- Inner frame of a small robot's head: it holds two servos, two bearings and a speaker. 20,000 a year.
- Datum: crossing of yaw and roll axes; X forward, Y left, Z up, mm.
- Roll servo lies against x = -20.9; 2 mm screws at y = -22.5, z = ±8.
- Beak servo lies against y = 13.5; screws at (x, z) = (21.5, 12.7), (21.5, -3.3), (-8.5, 12.7). Its three-wire lead comes out of this face at x = 9.2, z = 12.7, 6.4 wide, and runs up over the frame.
- Roll bearings, 22 outside and 4 wide, on the X axis from x = -20.9 and from x = 14.4.
- Between them a yaw servo on a carrier rolls ±25°; upright it fills x ±10, y -24.5 to 9.5, z ±11.5. The carrier comes in from below with its 16 mm front journal fixed to it.
- Speaker, 18 across, behind the rear face at y = 24, z = 2.
- Stands on bosses at z = -7: (-14.6, 33.4), (-14.6, -34), (11, -34).
- Each servo gives 0.6 N m at its peak.

Two servos and two bearings must stay in line, so I make one stiff moulding in PA6-GF30 instead of joined plates. Front and rear walls are 2.6 mm thick and carry the bearings on crush ribs, six at the rear and five at the front; slides in the mould form these faces.

The front wall is an arch. Below the bearing it is open 16.4 mm wide, because the carrier's 16 mm journal has to come up through it before the bearing goes in from the front.

The left wall, 1.8 mm thick, holds the beak servo. Rolled 25°, the yaw servo's upper corner reaches y = 13.5, right through this wall. The wall is therefore cut away below z = 10 and crosses above as a bridge up to z = 16. The third beak screw sits in that bridge. From x = 5.2 to 13.2 a notch lets the beak servo's lead out, and the bridge is only 1.9 mm high there, up to z = 11.9.

The rear wall runs out to the left to carry the speaker, with a 13 mm hole for the sound. Three ears, 2 mm thick, stand on the bosses.

The model, in FreeCAD:

```python
"""Head frame. Carries the roll and beak servos, the roll bearings and the speaker"""

import FreeCAD as App
import Part
from FreeCAD import Vector
from math import copysign, cos, radians, sin, tan

DRAFT = 0.6  # degrees, on walls over 3 high
WALL = 1.8
CLEAR = 2.3
CASE_DEPTH = 23
HORN_T = 3
CASE_BACK = HORN_T + CASE_DEPTH
NEAR_HOLE, FAR_HOLE, HOLE_SIDE = 7.5, 22.5, 8  # case holes, 16 x 30
SOCKET_X = -10.2
BIG_BEARING = (16, 22, 4)
CRUSH, RIB_D, RIB_ROOM = 0.1, 1, 0.1  # moulded seats and journals stand RIB_ROOM clear of the ring, and their crush ribs reach CRUSH into it
SEAT_LEAD = 0.3
ROLL_HORN_X = -17.9
JAW_X, JAW_Z, JAW_HORN_Y = -1, 4.7, 39.5
JOURNAL_X = 14.4  # where the front roll bearing begins
FRAME_WALL, FRAME_TOP, FRAME_Z, FRAME_EAR_T, FRAME_RIGHT = 2.6, 13.6, -5, 2, -31.4
FRAME_SCREWS = [(-14.6, 33.4), (-14.6, -34), (11, -34)]
SPEAKER_AT = (24, 2)
SOUND_HOLE = 13


def place(axis, u, v, w):
    """The point (u, v) of a profile, at w along the axis."""
    return {"X": Vector(w, u, v), "Y": Vector(u, w, v), "Z": Vector(u, v, w)}[axis]


def outline(corners, axis, at):
    """A closed wire through (u, v) or (u, v, corner radius)."""
    points = [place(axis, c[0], c[1], at) for c in corners]
    bends = []
    for k, corner in enumerate(corners):
        point = points[k]
        radius = corner[2] if len(corner) == 3 else 0
        if not radius:
            bends.append((point, None, point))
            continue
        back = (points[k - 1] - point).normalize()
        ahead = (points[(k + 1) % len(points)] - point).normalize()
        half = back.getAngle(ahead) / 2
        middle = (back + ahead).normalize() * (radius / sin(half) - radius)
        reach = radius / tan(half)
        bends.append((point + back * reach, point + middle, point + ahead * reach))
    edges = []
    for k, (first, middle, last) in enumerate(bends):
        if middle is not None:
            edges.append(Part.Arc(first, middle, last).toShape())
        edges.append(Part.LineSegment(last, bends[(k + 1) % len(bends)][0]).toShape())
    return Part.Wire(edges)


def rect(u0, u1, v0, v1, radius=0):
    return [(u0, v0, radius), (u1, v0, radius), (u1, v1, radius), (u0, v1, radius)]


def prism(corners, axis, start, end):
    """The outline drawn out along an axis from start to end."""
    return Part.Face(outline(corners, axis, start)).extrude(place(axis, 0, 0, end - start))


def drafted(x0, x1, y0, y1, start, end):
    """A block along Z from start to end, narrowing by the draft."""
    inset = abs(end - start) * tan(radians(DRAFT))
    return Part.makeLoft([
        outline(rect(x0, x1, y0, y1), "Z", start),
        outline(rect(x0 + inset, x1 - inset, y0 + inset, y1 - inset), "Z", end),
    ], True, True)


def holes(d, spots, axis, start, end):
    return [Part.makeCylinder(d / 2, abs(end - start), place(axis, u, v, start), place(axis, 0, 0, end - start)) for u, v in spots]


def ribs(d, at, count, start):
    """Spots of the crush ribs round a circle of that diameter through their middles."""
    return [(at[0] + d / 2 * cos(turn), at[1] + d / 2 * sin(turn)) for turn in (radians(start + 360 * k / count) for k in range(count))]


def seat(bearing, axis, at, mouth, floor):
    """The cutter of a moulded seat for a bearing's outer ring, with a lead-in at its mouth."""
    r, inward = bearing[1] / 2 + RIB_ROOM, copysign(SEAT_LEAD, floor - mouth)
    bore = holes(2 * r, [at], axis, mouth, floor)[0]
    for rib in holes(RIB_D, ribs(bearing[1] + RIB_D - 2 * CRUSH, at, 6, 30), axis, mouth, floor):
        bore = bore.cut(rib)
    lead = Part.makeCone(r + SEAT_LEAD, r - SEAT_LEAD, 2 * SEAT_LEAD, place(axis, at[0], at[1], mouth), place(axis, 0, 0, inward))
    return [bore, lead]


FRAME_REAR = ROLL_HORN_X - HORN_T  # the roll servo lies on the frame here
FRAME_FRONT = JOURNAL_X + BIG_BEARING[2]
FRAME_LEFT = JAW_HORN_Y - CASE_BACK  # and the beak servo here
HEAD_ROLL_SCREWS = [(-FAR_HOLE, side * HOLE_SIDE) for side in (1, -1)]
BEAK_SCREWS = [(JAW_X + FAR_HOLE, JAW_Z + HOLE_SIDE), (JAW_X + FAR_HOLE, JAW_Z - HOLE_SIDE), (JAW_X - NEAR_HOLE, JAW_Z + HOLE_SIDE)]
BRIDGE_Z, BRIDGE_TOP = 10, 16


def frame_window():
    """The left wall bridges the carrier's swing."""
    return prism([(FRAME_REAR + FRAME_WALL + 0.4, -20), (FRAME_FRONT - FRAME_WALL - 0.4, -20), (FRAME_FRONT - FRAME_WALL - 0.8, BRIDGE_Z, 1.5), (FRAME_REAR + FRAME_WALL + 0.8, BRIDGE_Z, 1.5)], "Y", FRAME_LEFT - 3, FRAME_LEFT + 0.5)


rear_in, front_in, left_in = FRAME_REAR + FRAME_WALL, FRAME_FRONT - FRAME_WALL, FRAME_LEFT - WALL
ear_z = FRAME_Z - FRAME_EAR_T

# Rear wall: roll servo, its bearing, and the speaker
rear = prism([(FRAME_RIGHT, ear_z), (-26, -11, 2), (-12, -13.2, 3), (12, -13.2, 3), (16, -8.5, 2), (33, -8.5, 3), (33, 11.5, 5), (FRAME_LEFT, FRAME_TOP), (-25, FRAME_TOP - 1, 4), (FRAME_RIGHT, 3)], "X", FRAME_REAR, rear_in)
rear = rear.common(prism([(FRAME_REAR, -15), (rear_in - 0.1, -15), (rear_in, FRAME_Z), (rear_in - 0.22, 16), (FRAME_REAR, 16)], "Y", -40, 40))

# Front wall: an arch over the front bearing, and a low beam to the right side
front = prism([(FRAME_RIGHT, FRAME_Z), (-14, FRAME_Z), (-12.6, -9.4), (11.6, -9.4), (FRAME_LEFT - 0.3, FRAME_Z), (FRAME_LEFT - 0.5, FRAME_TOP), (-13, FRAME_TOP, 6), (-16, 3, 3), (FRAME_RIGHT + 0.1, 3)], "X", front_in, FRAME_FRONT)
front = front.common(prism([(FRAME_FRONT, -15), (front_in + 0.1, -15), (front_in, FRAME_Z), (front_in + 0.22, 16), (FRAME_FRONT, 16)], "Y", -40, 40))
right = drafted(FRAME_REAR + 1, FRAME_FRONT - 1, FRAME_RIGHT, FRAME_RIGHT + 2, FRAME_Z, 3)

# Left wall: the beak servo
left = prism([(FRAME_REAR + 1, FRAME_Z), (19, FRAME_Z), (20.6, -5.8), (22.6, -5.8), (24, -3.6), (23.8, BRIDGE_TOP, 3), (-12, BRIDGE_TOP), (FRAME_REAR + 1, FRAME_TOP - 0.4)], "Y", left_in, FRAME_LEFT)
left = left.common(prism([(FRAME_LEFT, -6), (left_in, -6), (left_in + 0.24, 17), (FRAME_LEFT, 17)], "X", -30, 30))
left = left.cut(frame_window())

# Ears on the base's bosses
ears = [prism(rect(FRAME_REAR + 1, FRAME_FRONT - 1, FRAME_RIGHT, FRAME_RIGHT + 2), "Z", FRAME_Z, ear_z)]
for x, y in FRAME_SCREWS:
    ears.append(prism(rect(FRAME_REAR + 1 if x < 0 and y > 0 else x - 2.8, x + 2.8, y - 2.6, y + (2.6 if y > 0 else 4), 1), "Z", FRAME_Z, ear_z))

frame = rear
for piece in [front, right, left] + ears:
    frame = frame.fuse(piece).removeSplitter()

cuts = holes(CLEAR, FRAME_SCREWS, "Z", ear_z, FRAME_Z)
cuts += seat(BIG_BEARING, "X", (0, 0), FRAME_REAR, 0)
cuts += seat(BIG_BEARING, "X", (0, 0), FRAME_FRONT, 0)
cuts.append(prism(rect(-8.2, 8.2, -15, 0), "X", front_in, FRAME_FRONT))  # the carrier's journal comes up through here
cuts += holes(CLEAR, HEAD_ROLL_SCREWS, "X", FRAME_REAR, rear_in)
cuts += holes(SOUND_HOLE, [SPEAKER_AT], "X", FRAME_REAR, rear_in)
cuts += holes(CLEAR, BEAK_SCREWS, "Y", left_in, FRAME_LEFT)
cuts.append(drafted(JAW_X - SOCKET_X - 4, JAW_X - SOCKET_X + 4, left_in - 1, FRAME_LEFT + 1, BRIDGE_TOP, BRIDGE_Z + 1.9))  # for the beak servo's lead
for piece in cuts:
    frame = frame.cut(piece)

result = frame.removeSplitter()
Part.show(result)
```
